A chiller's front panel carries the handle and the 8 mm square shaft of its main breaker, and may come off only with the breaker at off; with the panel away, a padlock must be able to keep the shaft from being put back. This bracket, 400 a year, is to do both inside the electrical box, where a pin 3 mm thick and 24 mm long crosses the shaft, level at off and upright at on. From the pin's middle, the box's side wall is 44.8 mm to the right and takes M4 screws 13 mm rearward, 18 mm above and below; the bracket should withstand a 200 N pull on the panel. The breaker's square socket begins 7 mm behind the pin's middle, and the shaft ends 25 mm behind it.

The shaft passes through a slot 28 mm wide and 14 mm high, and the pin turns 3 mm behind it. At off the level pin slips through with 2 mm to spare at each end. At on it stands upright and catches 5 mm of steel above and below. With the shaft out, a padlock's shackle 8 mm thick through the slot, round the 10 mm of plate beside it, blocks the pin's way back. A thin one doesn't: below the level pin the slot leaves (14 - 3) / 2 = 5.5 mm, where it can hang clear. An 8 mm shackle stands at least 2.5 mm in the pin's way, and a label stuck on the plate's front, right of the slot, asks for it.

The shaft's end must stay out of the breaker too, and 25 mm behind the pin is too long for that. A pin stopped at the plate's front is 3 + 2.5 + 3 = 8.5 mm short of its place, which leaves the shaft 25 - 7 - 8.5 = 9.5 mm inside the breaker's socket, where the handle can still switch it on. The shaft's designer is therefore asked to shorten it by 11 mm at its rear end: a blocked shaft then ends 1.5 mm short of the socket, and a fitted one still enters it by 7 mm. At on, a pulled panel moves the pin 3 mm before the plate catches it, and 7 - 3 = 4 mm of the shaft stay in the socket, so the handle can't turn to off without the breaker. The padlock keeps the breaker off only with this shorter shaft.

The bracket is an angle, laser-cut and bent once from 2.5 mm S235, then powder-coated. The plate is 60 mm high. A 200 N pull bends it most in the flange, beside the fold: 200 N × 43.6 mm / 62.5 mm³ = 140 MPa, well under the steel's yield of 235 MPa. Sheet of 1.2 mm would see over 500 MPa and fold open.

The flange is 32 mm deep, with its two threads 20 mm behind the plate's front. It bears on the wall from 5 mm behind that front, where the bend ends, so the pair of screws is pulled with 200 × 44.8 / 15 = 600 N. Tapped holes save nuts inside the box.

CAD program (build123d, mm):

```python
"""Interlock bracket. The shaft's cross pin passes its slot only at off, so the panel stays on while the breaker is closed. With the panel off, the slot takes a padlock.
The origin is the slot's middle on the plate's front, 7 mm before the pin's middle; seen from the front, x points left, y up and z rearward."""

from build123d import *

X, Y, Z = Vector(1, 0, 0), Vector(0, 1, 0), Vector(0, 0, 1)
CUT, SIDES = Mode.SUBTRACT, (-1, 1)
M4 = (4, 0.7)
COVER_WASHER = (8, 4.3, 0.5)
WIDTH = 380
DEPTH = 870
SKIN, GAP, CORNER_GAP = 1.2, 0.3, 0.4  # sheet, and the gaps at seams and between flanges
SEAM_Z = 543
TOP_SCREW_YS, TOP_SCREW_Z = (78, 456, 834), 942.5
SIDE_SCREW_YS, LOW_SCREW_Z = (64, 456, 834), 129.5
FRONT_SCREW_X, FRONT_SCREW_Z = 120, 936
RETURN_SCREW_Y, RETURN_SCREW_Z = 15, 917
BASE_SCREW_X = 157.5
SEAM_SCREW_Y = 20
REAR_SCREW_X = 170
REAR_SCREW_ZS = (150, 240, 640, 790, 895)
COVER_PLAY = 0.5
SHEET = 2.5
BASE_X = WIDTH / 2 - 2 * SKIN - GAP
BASE_YS = (6, DEPTH)
FRAME_PLAY = 2.5  # the side frames stand against the pan's front wall, and so far off its rear wall
POST_YS = (BASE_YS[0] + SHEET, BASE_YS[1] - SHEET - FRAME_PLAY)
SIDE_X = BASE_X + SKIN
MID_Y = sum(POST_YS) / 2
REAR_Y = POST_YS[1] + SHEET
LOWER_X, UPPER_X = SIDE_X + COVER_PLAY, SIDE_X + GAP
RAIL_ZS = (249, 536.5, 902.5)
BOX_SHELF_YS = (12, 281)
TANK_SHELF_Z, BOX_SHELF_Z = RAIL_ZS[0] + 2 * SHEET, RAIL_ZS[1] + 2 * SHEET
DECK_Z = 95
CONTROL_X, HANDLE_Z, STOP_Z = 109, 766, 660
CATCH_Y = 137
CATCH = (24, 30, 32)
CATCH_SCREW = (20, 18)
CATCH_SLOT = (28, 14)
GAUGE = (-133, 499)
GAUGE_SCREWS = 42
PLATE_SCREW_ZS = (170, 220, 810, 920)
TANK_H = 320
FOAM = 20
RIM_T = 6
LID_GASKET = 3
GASKET = 2
FLANGE_T = 8
LID_T = 8
TANK_Z = TANK_SHELF_Z + FOAM
RIM_Z = TANK_Z + TANK_H
LID_Z = RIM_Z + RIM_T + LID_GASKET
LID_TOP = LID_Z + LID_T
FLANGE_Z = LID_TOP + GASKET
FLANGE_TOP = FLANGE_Z + FLANGE_T
HEATER = (65, 505)
HEATER_CAP = (84, 70, 60, 1)
PUMP = (45, 720)
MOTOR_Z = 672
MOTOR_AD = 124
MOTOR_BOX = 98
MOTOR_BOX_Z = 102
COMPRESSOR = (50, 165)
COMP_D = 165
MOUNT_H = 20
COMP_Z = DECK_Z + MOUNT_H
COMP_BOX = (70, 80, 35)
COMP_BOX_Z = 230
STAND_SCREW_XS = (-71, -37)
STAND_SCREW_ZS = (530.5, 551)
BOX_X, BOX_YS, BOX_TOP = 155, (32, 275), 900
BOX_SCREW_X, BOX_SCREW_YS = 115, (55, 135)
PANEL_X, PANEL_ZS, PANEL_T, PANEL_POST = 148, (552, 890), 2, 12  # mounting plate
PANEL_Y = BOX_YS[1] - PANEL_POST - PANEL_T
INVERTER = (-110, 780)
INVERTER_HOLES = (60, 131)
UPPER_RAIL, LOWER_RAIL, DUCT = (-1.5, 795, 144), (6, 615, 265), (-1.75, 690, 137.5)  # x, z, length; the duct ends short of the inverter's air
STOP_SCREWS = (240, 26)
CHEEK_SCREW_Y = 37.5
CHEEK_SCREW_ZS = (600, 860)
ROOF_STRIP_W = 18
ROOF_SCREW_X = 40
JUNCTION_WALL = 2
JUNCTION_R = 6
ENTRY_Z, ENTRY_XS, FLOOR_GLAND = 875, (20, 52, CONTROL_X), (15, 80)  # pump, heater and mains; compressor


def at(point, axis=Z, across=None):
    """A place whose z lies along axis."""
    return Location(Plane(point, x_dir=across or (Y if abs(axis.X) > 0.9 else X), z_dir=axis))


def front(x, z, y=0):
    return at((x, y, z), -Y, X)


def rear(x, z, y):
    return at((x, y, z), Y, -X)


def inward(side, x, z, y=MID_Y):
    return at((side * x, y, z), -side * X, -side * Y)


def corners(place, size, z=0):
    return [place * Pos(u * size[0] / 2, v * size[1] / 2, z) for u in SIDES for v in SIDES]


def grown(size, by):
    return size[0] + by, size[1] + by


def behind(places, grip):
    """The far ends of screws, where their nuts or posts sit."""
    return [place * at((0, 0, -grip), -Z) for place in places]


ROOF_STRIP_AT = Pos(0, BOX_YS[0] + ROOF_STRIP_W / 2, BOX_TOP)
CATCH_AT = rear(CONTROL_X, HANDLE_Z, CATCH_Y)
HEATER_CAP_AT = Pos(*HEATER, FLANGE_TOP)
COMP_AT = Pos(*COMPRESSOR, COMP_Z)
PANEL_AT = front(0, sum(PANEL_ZS) / 2, PANEL_Y + PANEL_T)
INVERTER_AT = front(*INVERTER, PANEL_Y)
MOTOR_GLANDS_AT = [rear(ENTRY_XS[0], ENTRY_Z, BOX_YS[1]), Pos(PUMP[0], PUMP[1] - MOTOR_AD + 24, MOTOR_Z + MOTOR_BOX_Z + MOTOR_BOX / 2)]
LOAD_GLANDS_AT = [
    rear(ENTRY_XS[1], ENTRY_Z, BOX_YS[1]),
    HEATER_CAP_AT * Pos(0, 0, sum(HEATER_CAP[2:])),
    at((*FLOOR_GLAND, BOX_SHELF_Z - SHEET), -Z),
    COMP_AT * Pos(0, -(COMP_D + COMP_BOX[2]) / 2, COMP_BOX_Z + COMP_BOX[1] / 2),
]
JUNCTIONS = {  # the middle of each terminal box's rim, its size, its depth and its gland
    "motor box": (front(PUMP[0], MOTOR_Z + MOTOR_BOX_Z, PUMP[1] - MOTOR_AD + JUNCTION_WALL), (MOTOR_BOX, MOTOR_BOX), MOTOR_AD / 2, MOTOR_GLANDS_AT[1]),
    "compressor box": (COMP_AT * front(0, COMP_BOX_Z, JUNCTION_WALL - COMP_D / 2 - COMP_BOX[2]), COMP_BOX[:2], COMP_BOX[2], LOAD_GLANDS_AT[3]),
}
BOX_WALL = BOX_X - SKIN
M4X8 = {
    "base": [front(s * BASE_SCREW_X, LOW_SCREW_Z, BASE_YS[0]) for s in SIDES],
    "port plates": [rear(s * REAR_SCREW_X, z, REAR_Y) for s in SIDES for z in PLATE_SCREW_ZS],
    "gauge": [front(-REAR_SCREW_X, GAUGE[1] + s * GAUGE_SCREWS / 2, BASE_YS[0]) for s in SIDES],
    "stand": [rear(x, STAND_SCREW_ZS[1], BOX_SHELF_YS[1] + SHEET) for x in STAND_SCREW_XS],
    "header": [front(x, STAND_SCREW_ZS[0], BOX_SHELF_YS[1]) for x in STAND_SCREW_XS],
    "box": [Pos(s * BOX_SCREW_X, y, BOX_SHELF_Z + SKIN) for s in SIDES for y in BOX_SCREW_YS],
    "panel": corners(PANEL_AT, (2 * PANEL_X - 20, PANEL_ZS[1] - PANEL_ZS[0] - 16), PANEL_T),
    "rails": [front(x + s * (length / 2 - 20), z, PANEL_Y - 1) for x, z, length in (UPPER_RAIL, LOWER_RAIL, DUCT) for s in SIDES],
    "inverter": corners(INVERTER_AT, INVERTER_HOLES, 3),
    "stop": [at((BOX_X, STOP_SCREWS[0], STOP_Z + s * STOP_SCREWS[1]), X) for s in SIDES],
    "cheeks": [front(s * REAR_SCREW_X, z, BASE_YS[0]) for s in SIDES for z in REAR_SCREW_ZS[2::2]],
    "box sides": [at((s * BOX_WALL, CHEEK_SCREW_Y, z), -s * X, -Y) for s in SIDES for z in CHEEK_SCREW_ZS],
    "stop arm": [inward(1, BOX_WALL - SHEET, STOP_Z + s * STOP_SCREWS[1], CHEEK_SCREW_Y) for s in SIDES],
    "box roof": behind([ROOF_STRIP_AT * Pos(s * ROOF_SCREW_X, 0) for s in SIDES], SKIN),
    "interlock": [at((BOX_X, CATCH_Y + CATCH_SCREW[0], HANDLE_Z + s * CATCH_SCREW[1]), X) for s in SIDES],
    "rear": [rear(s * REAR_SCREW_X, z, REAR_Y + SKIN) for s in SIDES for z in REAR_SCREW_ZS],
    "sides": [at((s * SIDE_X, y, LOW_SCREW_Z), s * X) for s in SIDES for y in SIDE_SCREW_YS],
    "lower": [at((s * LOWER_X, RETURN_SCREW_Y, LOW_SCREW_Z), s * X) for s in SIDES],
    "seam": [Pos(s * FRONT_SCREW_X, SEAM_SCREW_Y, SEAM_Z - GAP) for s in SIDES],
    "upper": [p for s in SIDES for p in (front(s * FRONT_SCREW_X, FRONT_SCREW_Z), at((s * UPPER_X, RETURN_SCREW_Y, RETURN_SCREW_Z), s * X))],
    "top": [at((s * WIDTH / 2, y, TOP_SCREW_Z), s * X) for s in SIDES for y in TOP_SCREW_YS],
    **{key: corners(rim, grown(size, -2 * JUNCTION_R), JUNCTION_WALL) for key, (rim, size, *_) in JUNCTIONS.items()},
}
BONDING = {"sides": (2, 5), "top": (2, 5), "lower": (0, 1), "rear": (0, 5)}  # toothed washers under these screws earth each cover through its paint
M4X8 |= {key: [place * Pos(0, 0, COVER_WASHER[2] * (k in picks)) for k, place in enumerate(M4X8[key])] for key, picks in BONDING.items()}


def block(xs, ys, zs, mode=Mode.ADD):
    with Locations((min(xs), min(ys), min(zs))):
        Box(*(max(v) - min(v) for v in (xs, ys, zs)), align=Align.MIN, mode=mode)


def rod(d, zs, *places, mode=Mode.ADD):
    with Locations(*(place * Pos(0, 0, sum(zs) / 2) for place in places or [Pos()])):
        Cylinder(d / 2, max(zs) - min(zs), mode=mode)


def bore(d, zs, *places):
    rod(d, zs, *places, mode=CUT)


def pad(size, r, zs, *places, mode=Mode.ADD, draft=0):
    """A rectangle with round corners, from one height to another; with draft it narrows that way."""
    with BuildSketch(*(Plane(place).offset(zs[0]) for place in places or [Pos()])) as outline:
        RectangleRounded(size[0], size[1], r)
    extrude(outline.sketch, zs[1] - zs[0], taper=draft, mode=mode)


def seen_from(place, others):
    return [place.inverse() * other for other in others]


def holes(d, screws, place, deep=12):
    """Holes for these screws in the piece that lies at place."""
    bore(d, (-deep, 0.5), *seen_from(place, screws))


def both(half):
    return -half, half


def flange(side, face, span, high, t, wall=None):
    """A flange folded up, with an inside radius of t, from sheet that lies on z = 0. face: its outer face; wall: its span above the bend."""
    way, across_x = (1 if side[0] == "+" else -1), side[1] == "x"
    plane, sign = (Plane.XZ, -1) if across_x else (Plane.YZ, 1)
    with BuildSketch(plane.offset(sign * span[0])) as bend:
        with Locations((face - way * 2 * t, 2 * t)):
            Circle(2 * t)
            Circle(t, mode=CUT)
        with Locations((face - way * t, t)):
            Rectangle(2 * t, 2 * t, mode=Mode.INTERSECT)
    extrude(bend.sketch, sign * (span[1] - span[0]))
    sizes = (face, face - way * t), wall or span
    block(*(sizes if across_x else sizes[::-1]), (2 * t, high))


def folded(xs, ys, t, highs):
    """A sheet of outer sizes xs and ys, with flanges of these heights on the sides named. At corners the x flanges cover the others."""
    def span(axis, inset):
        low, high = xs if axis == "x" else ys
        return low + inset * (f"-{axis}" in highs), high - inset * (f"+{axis}" in highs)

    block(span("x", 2 * t), span("y", 2 * t), (0, t))
    for side, high in highs.items():
        along, inset = ("y", 0) if side[1] == "x" else ("x", t + CORNER_GAP)
        flange(side, span(side[1], 0)[side[0] == "+"], span(along, 2 * t), high, t, span(along, inset))


with BuildPart() as bracket:
    folded((CONTROL_X - BOX_WALL, CATCH[0]), both(CATCH[1]), SHEET, {"-x": CATCH[2]})
    pad(CATCH_SLOT, 3, (0, SHEET), mode=CUT)  # a label on the front, right of it, asks for a padlock with an 8 mm shackle
    holes(M4[0], M4X8["interlock"], CATCH_AT)

result = bracket.part
```
